- Carries the deck, buttons and cover rack of a benchtop wafer pod opener. Datum: centre of the deck's top; +X toward the rack, +Y rearward; mm.
- Deck: 349.5 square, corners R24.75, 5 thick, flush on top; M4 holes at (±80, ±140) and (±140, ±60). Drive and electronics hang from it within ±130. M4 screw tips stand 2.2 below it at (±141.7, ±146.5).
- Buttons: 22 barrels at (−202, ±25), threads 18 long, nuts 25 across flats. Their wiring cover has M4 screws at (−181, ±48), which reach 12 into the carrier.
- Rack: 7.94 rod ends at Y ±115.5, Z −10.5; the rear one strays 1.2 either way in Y. A 7.9 ground socket lies between them at Y 0. All end at X 132 on an earth bar, held by M4 screws at (142, ±106).
- Tray underneath: M4 holes at (±172, ±95) and (±95, ±172).
- Loads: pod 50 N, rack 10 N.
- ISO class 3, isopropanol wiping, antistatic plastics; 300 a year.

The deck, buttons, rack and tray all need one carrier, so I mill a single ring of antistatic acetal with the button lobe in one piece. It has no joint there to trap dirt. Plain acetal would charge when it is wiped, close to the wafers. Acetal bears isopropanol and needs no coating, and 300 a year don't justify a mould of this size.

- **Deck seat:** the recess is 350 mm square and 5 mm deep, which leaves 0.25 mm a side. The 264 mm opening clears the hanging parts by 2 mm and leaves a ledge 43 mm wide under the deck's edge.
- **Thickness:** 20 mm leaves 15 mm under the deck. The 8 mm rack bores then keep 1.5 mm above them and 5.5 mm below.
- **Rack ends:** the front bore locates the rod. The rear one is a slot 10.4 mm wide, which takes the 1.2 mm of scatter each way.
- **Earth bar:** it is bent round the opening's lower edge with an inside radius of 1.6 mm. A 1 mm chamfer there would foul the bend by 0.1 mm, so this edge has one of 2 mm, which clears it.
- **Buttons:** a pocket from below leaves a 6 mm panel, so the 18 mm threads reach through to their nuts. It is 38 mm wide to admit a socket spanner.
- **Screw tips:** 5 mm holes clear those below the deck.

The part in CadQuery (millimetres):

```python
"""Frame. z = 0 is its underside, 20 below the brief's datum; DECK_TOP and RACK_Z count from the bench."""

from math import dist, radians, tan
import cadquery as cq


def slope(angle):
    return tan(radians(angle))


def corners(x, y):
    return [(x, y), (-x, y), (-x, -y), (x, -y)]


def core(size):
    """The tapping drill of a metric coarse thread."""
    return size - PITCH[size]


SIDES = (1, -1)
PANEL_PLAY = 0.2
PITCH, DRILL_POINT, CORE_SPARE = {3: 0.5, 4: 0.7, 5: 0.8}, 118, 2.5
CHAMFER = 1
FRAME_W, FRAME_R, FRAME_T = 360, 30, 20
DECK_TOP = 84
DECK_RIM = 5
DECK_T = 5
FRAME_Z = DECK_TOP - FRAME_T
OPENING_W, OPENING_R, OPENING_CHAMFER = 264, 8, 2
LOBE_L, LOBE_TIP, LOBE_ANGLE, LOBE_R, LOBE_ROOT_R = 48, 39, 30, 15, 8
DECK_SCREWS = corners(80, 140) + corners(140, 60)
BUTTONS = [(-202, 25), (-202, -25)]
BUTTON_D = 22
BUTTON_PANEL = 6
BUTTON_POCKET_D = 38
BOX_SCREWS = [(-181, 48), (-181, -48)]
BOX_THREAD = 13.5
GUIDE_X = 141.71
GUIDE_Y = 146.48
GUIDE_SCREWS = corners(GUIDE_X, GUIDE_Y)
GUIDE_SCREW_ROOM = 5
TRAY_SCREWS = corners(172, 95) + corners(95, 172)
RACK_Z = 73.5
RACK_Y = 115.5
RACK_BORE_D = 8
RACK_START = OPENING_W / 2
RACK_BORES = (-RACK_Y, 0)
RACK_FLOAT = 1.2  # the front bore locates the rack; slots let its rear end lie so far to either side
EARTH_BAR_SCREWS = [(142, side * 106) for side in SIDES]


def rounded_block(width, radius, z0, z1):
    """A square block with rounded upright edges."""
    return (
        cq.Workplane("XY", origin=(0, 0, z0))
        .rect(width, width)
        .extrude(z1 - z0)
        .edges("|Z")
        .fillet(radius)
    )


def bores(d, points):
    """Cutters for holes right through the frame."""
    return cq.Workplane("XY").pushPoints(points).circle(d / 2).extrude(FRAME_T)


def tapped(size, length):
    """The cutter for a blind thread that runs up from the origin."""
    r, core_r = size / 2, core(size) / 2
    end = length + CORE_SPARE
    return (
        cq.Workplane("XZ")
        .polyline([
            (0, 0),
            (r, 0),
            (r, length),
            (core_r, length),
            (core_r, end),
            (0, end + core_r * slope(90 - DRILL_POINT / 2)),
        ])
        .close()
        .revolve(360, (0, 0), (0, 1))
    )


def lobe_half(x):
    """Half the width of the button lobe at x."""
    return LOBE_TIP + (x + FRAME_W / 2 + LOBE_L) * slope(LOBE_ANGLE)


edge, tip = -FRAME_W / 2, -FRAME_W / 2 - LOBE_L
heels = [(edge, side * lobe_half(edge)) for side in SIDES]
tips = [(tip, -side * LOBE_TIP) for side in SIDES]

lobe = cq.Workplane("XY").polyline(heels + tips).close().extrude(FRAME_T)
heel_y = lobe_half(edge) + 1
frame = (
    rounded_block(FRAME_W, FRAME_R, 0, FRAME_T)
    .union(lobe)
    .edges("|Z and <X")
    .fillet(LOBE_R)
    .edges("|Z")
    .edges(cq.selectors.BoxSelector((edge - 1, -heel_y, -1), (edge + 1, heel_y, FRAME_T + 1)))
    .fillet(LOBE_ROOT_R)
    .faces("<Z or >Z")
    .edges()
    .chamfer(CHAMFER)
)

frame = frame.cut(
    rounded_block(FRAME_W - 2 * DECK_RIM, FRAME_R - DECK_RIM, FRAME_T - DECK_T, FRAME_T)
)

reach = OPENING_W / 2 + 1
frame = (
    frame.cut(rounded_block(OPENING_W, OPENING_R, 0, FRAME_T))
    .faces("<Z")
    .edges(cq.selectors.BoxSelector((-reach, -reach, -1), (reach, reach, 1)))
    .chamfer(OPENING_CHAMFER)  # clears the earth bar's bend
)

# room for the buttons' nuts
frame = frame.cut(
    cq.Workplane("XY", origin=(BUTTONS[0][0], 0, 0))
    .slot2D(dist(*BUTTONS) + BUTTON_POCKET_D, BUTTON_POCKET_D, 90)
    .extrude(FRAME_T - BUTTON_PANEL)
)
frame = frame.cut(bores(BUTTON_D + PANEL_PLAY, BUTTONS))
frame = frame.cut(bores(4, DECK_SCREWS + TRAY_SCREWS + EARTH_BAR_SCREWS))  # M4
for x, y in BOX_SCREWS:  # M4
    frame = frame.cut(tapped(4, BOX_THREAD).translate((x, y, 0)))
frame = frame.cut(bores(GUIDE_SCREW_ROOM, GUIDE_SCREWS))  # clears the tips of the guides' screws

rack_plane = cq.Workplane("YZ", origin=(RACK_START, 0, RACK_Z - FRAME_Z))
frame = frame.cut(
    rack_plane.pushPoints([(y, 0) for y in RACK_BORES])
    .circle(RACK_BORE_D / 2)
    .extrude(FRAME_W / 2 - RACK_START)
)
# the slot for the rack's rear end, in the wall of the frame's opening
frame = frame.cut(
    rack_plane.pushPoints([(RACK_Y, 0)])
    .slot2D(2 * RACK_FLOAT + RACK_BORE_D, RACK_BORE_D)
    .extrude(FRAME_W / 2 - RACK_START)
)

result = frame
```
